A castor bracket is a steel shelf, 104 mm deep, that stands out level from the foot of an upright steel plate rising 164 mm above it. This part stiffens the corner between them; one goes on each side of the middle. The castor pushes the shelf up with 4 kN at up to 80 mm from the plate. Measured sideways from the bracket's middle, a jack needs the space up to 31 mm, and the washers of the plate's bolts begin at 57 mm. The upper bolts can stand up to 121 mm above the shelf. Four go into each robot, 240 a year.

Only a strip 26 mm wide is free between jack and washers, and a spanner needs part of that. A flat rib on edge fits: mild steel plate, 6.35 mm thick, laser cut and welded to both neighbours.

It runs 101 mm along the shelf, which leaves 3 mm at the front edge for the weld to turn the corner. Up the plate it runs 158 mm, past the highest place of the upper bolts, so the plate is held straight over its whole bolted length.

Two ribs share 4000 N x 80 mm. At the plate each sees 160 000 / (6.35 x 158² / 6) = 6 MPa, so strength does not set its size.

The long side is cut off slanting, and both tips end 8 mm wide. A sharp tip would melt away under the weld.

The model, in CadQuery:

```python
"""Bracket gusset."""

import cadquery as cq

SHELF_LONG = 104
GUSSET_HIGH = 158
GUSSET_THICK = 6.35


def gusset(long, high, thick):
    return (
        cq.Workplane("XY")
        .polyline([(0, 0), (long, 0), (long, 8), (8, high), (0, high)])
        .close()
        .extrude(thick / 2, both=True)
    )


result = gusset(SHELF_LONG - 3, GUSSET_HIGH, GUSSET_THICK)
```
